This is the first bone of a prosthetic finger, 38 mm from knuckle axis to middle joint. At the knuckle it swings from 10° to 85° of bend between palm cheeks 11.2 mm apart, on a 3 mm pin with an acetal bush 6.58 mm across; fingers stand 19 mm apart. At its far end it carries the next bone, whose root is 10.4 mm wide with a 6.5 mm radius, on a 3 mm pin of h9 bar with a knurled end, bending from 22° to 87°. Both joints need positive stops at each end. Each has a return spring about 8.7 mm across and 5.2 mm long, with 9 mm legs. A 0.8 mm tendon arrives on the palm side, up to 18° aslant as the empty hand closes, goes on to the next bone 3.1 mm off the middle plane, pulls with up to 140 N, and must bend the knuckle far more strongly than the next joint. It gets wet and knocked. 300 a year.

Slots, stops and a bent tendon path in one small bone suit resin printing; the pivot holes are reamed afterwards.

The root is a tongue 10.4 mm wide, 0.4 mm clear of the palm's cheek on each side, bored 6.5 mm so that the bush presses in. The head is a fork with an 11.2 mm gap and 2.98 mm holes, a push fit for the pin, whose knurled end holds it. Flat faces on the palm side of tongue and fork stop the full bend. A hood on the root covers the back of the knuckle, and its end meets the palm as the stop when the finger is open; the next bone's hood does the same against the fork. The springs sit in 5.4 mm slots.

For leverage at the knuckle, the tendon passes under a 2 mm steel cross pin 17 mm along the bone and 5.5 mm to the palm side. A tapered pocket leads to it, and a straight 2.6 mm channel goes on to the next joint, close to its axis. The bone is 17.4 mm at its widest, which leaves 1.6 mm between fingers. A 6.5 mm bore runs along the inside.

The part in CadQuery (millimetres):

```python
"""Finger base."""

import math
import cadquery as cq

PIN_HOLE = 2.98
RUN = 0.1  # play of a running or bonded fit
GAP = 0.4  # room between printed pieces that move
TENDON_D = 0.8
CHANNEL_D = 2.6
FINGER_BASE = 38
KNUCKLE = (10, 75)
MIDDLE_JOINT = (22, 65)
HUB_R = 6.5
TONGUE = 10.4
HOOD = 35
DIGIT_BUSH_D = 6.5
SPRING_SLOT = 5.4
SPRING_Z = -1
TENDON_Z = 3.1
BASE_BORE = (6.5, -2, 12)
CROSS_PIN_D, CROSS_PIN_L, CROSS_PIN_AT, CROSS_PIN_END = 2, 10, (17, 5.5), 5.6
TENDON_POCKET = [(1, 6.5, -2.5, 7.5), (19.2, 2.9, 1.5, 3.9)]  # x, floor and both walls at its ends
RETURN_WIRE = 0.7
RETURN_R = 4
RETURN_LEG = 9
PIN_CORD_R = (CROSS_PIN_D + TENDON_D) / 2


def polar(r, angle):
    return r * math.cos(math.radians(angle)), r * math.sin(math.radians(angle))


def sector(start, end, low, high, reach=30):
    points = [(0, 0), *(polar(reach, start + (end - start) * k / 6) for k in range(7))]
    return cq.Workplane("XY", origin=(0, 0, low)).polyline(points).close().extrude(high - low)


def disc(r, low, high):
    return cq.Workplane("XY", origin=(0, 0, low)).circle(r).extrude(high - low)


def rod(a, b, d):
    a, b = cq.Vector(*a), cq.Vector(*b)
    return cq.Solid.makeCylinder(d / 2, (b - a).Length, a, b - a)


def section(x, y0, y1, z0, z1, n, count=20):
    """A rounded outline across x; n is 2 for an ellipse and 4 for nearly square."""
    turns = [2 * math.pi * k / 720 + 1.4 for k in range(721)]
    full = lambda c: math.copysign(abs(c) ** (2 / n), c)
    fine = [cq.Vector(x, (y0 + y1 + (y1 - y0) * full(math.cos(t))) / 2, (z0 + z1 + (z1 - z0) * full(math.sin(t))) / 2) for t in turns]
    run = [0]
    for a, b in zip(fine, fine[1:]):
        run.append(run[-1] + (b - a).Length)
    points, i = [], 0
    for s in (run[-1] * k / count for k in range(count)):
        while run[i + 1] <= s:
            i += 1
        points.append(fine[i] + (fine[i + 1] - fine[i]) * ((s - run[i]) / (run[i + 1] - run[i])))
    edge = cq.Edge.makeSpline(points, periodic=True, parameters=list(range(count + 1)))
    return cq.Wire.assembleEdges([edge])


def even(rows, count):
    """Rows at even steps on curves that pass through the given ones and never overshoot them."""
    steps = [math.hypot(b[0] - a[0], max(abs(v - u) for u, v in zip(a[1:5], b[1:5]))) for a, b in zip(rows, rows[1:])]
    rates = [[(v - u) / h for u, v in zip(a, b)] for a, b, h in zip(rows, rows[1:], steps)]
    slopes = [rates[0], *([2 * p * q / (p + q) if p * q > 0 else 0 for p, q in zip(a, b)] for a, b in zip(rates, rates[1:])), rates[-1]]
    out = []
    for i in range(count):
        s, k = i * sum(steps) / (count - 1), 0
        while k < len(steps) - 1 and s > steps[k]:
            s, k = s - steps[k], k + 1
        t, h = s / steps[k], steps[k]
        out.append([(1 + 2 * t) * (1 - t) ** 2 * a + t * (1 - t) ** 2 * h * p + t * t * (3 - 2 * t) * b + t * t * (t - 1) * h * q
                    for a, b, p, q in zip(rows[k], rows[k + 1], slopes[k], slopes[k + 1])])
    return out


def body(rows, sections=16, count=20):
    return cq.Solid.makeLoft([section(*row, count=count) for row in even(rows, sections)])


def joint_faces(joint):
    """Angles in the moving segment's frame: its palm-side stop, the fork's, the end of its hood, and the seam beside the hood."""
    bend, swing = joint
    return 90 - (bend + swing) / 2, 90 - (bend - swing) / 2, -90 - bend / 2 - HOOD, -90 - bend / 2 + HOOD


def leg_slot(joint, way):
    """The slot for one leg of the return spring, which bears on its wall toward the back of the digit."""
    reach = RETURN_LEG + 1
    return (
        cq.Workplane("XY")
        .box(reach, RETURN_R - 0.5, SPRING_SLOT, centered=(False, False, True))
        .translate((0 if way > 0 else -reach, -RETURN_R - RETURN_WIRE / 2, SPRING_Z))
        .rotate((0, 0, 0), (0, 0, 1), -joint[0] / 2)
    )


def round_tongue(joint):
    """What is taken off a segment's root to leave its tongue."""
    stop, _, hood, seam = joint_faces(joint)
    waste = sector(stop, hood + 360, -15, 15).cut(disc(HUB_R, -15, 15))
    for low, high in [(TONGUE / 2, 15), (-15, -TONGUE / 2)]:
        waste = waste.union(sector(stop, seam + 360, low, high).union(disc(HUB_R + GAP, low, high)))
    low, high = SPRING_Z - SPRING_SLOT / 2, SPRING_Z + SPRING_SLOT / 2
    return (
        waste.union(sector(stop, hood + 360, low, high).union(disc(RETURN_R + 1, low, high)))
        .union(leg_slot(joint, 1))
        .union(disc(DIGIT_BUSH_D / 2, -15, 15))
    )


def round_fork(joint, width=30):
    """What is taken off a segment's head to leave a fork for the tongue."""
    _, stop, hood, seam = joint_faces(joint)
    half = TONGUE / 2 + GAP
    return (
        sector(seam - 4, stop, -width / 2, width / 2)
        .cut(disc(HUB_R, -width / 2, width / 2))
        .union(sector(hood, stop, -half, half).union(disc(HUB_R + GAP, -half, half)))
        .union(leg_slot(joint, -1))
        .union(disc(PIN_HOLE / 2, -width / 2, width / 2))
    )


def base_blank(length, root, head):
    rows = [(x, -back, front, -half, half, 2.6) for x, back, front, half in
            [(-9, 4.5, 4.5, 5.5), (-5, 8, 7.4, 7.6), (0, 9.4, 8.7, 8.5), (8, 8.6, 8.8, 8.4),
             (length / 2, 7.6, 8.6, 7.7), (length - 8, 8.3, 8.7, 8.3), (length - 2, 9, 8.8, 8.7), (length + 3, 8.6, 8.2, 8.4), (length + 9, 6.5, 6, 6.5)]]
    size, z, floor = BASE_BORE
    return (
        cq.Workplane(obj=body(rows, sections=14, count=16))
        .cut(round_tongue(root))
        .cut(round_fork(head).rotate((0, 0, 0), (0, 0, 1), head[0]).translate((length, 0, 0)))
        .cut(rod((floor, 0, z), (length - HUB_R / 2, 0, z), size))
    )


length = FINGER_BASE

x, y = CROSS_PIN_AT
pocket = cq.Solid.makeLoft(
    [
        cq.Wire.makePolygon(
            [cq.Vector(at, floor, low), cq.Vector(at, floor + 10, low), cq.Vector(at, floor + 10, high), cq.Vector(at, floor, high)],
            close=True,
        )
        for at, floor, low, high in TENDON_POCKET
    ],
    True,
)
segment = (
    base_blank(length, KNUCKLE, MIDDLE_JOINT)
    .cut(pocket)
    .cut(rod((x, y - PIN_CORD_R, TENDON_Z - GAP), (length, y - PIN_CORD_R, TENDON_Z), CHANNEL_D))
    .cut(rod((x, y, CROSS_PIN_END - 2 * CROSS_PIN_L), (x, y, CROSS_PIN_END), CROSS_PIN_D + RUN))
)

result = segment
```
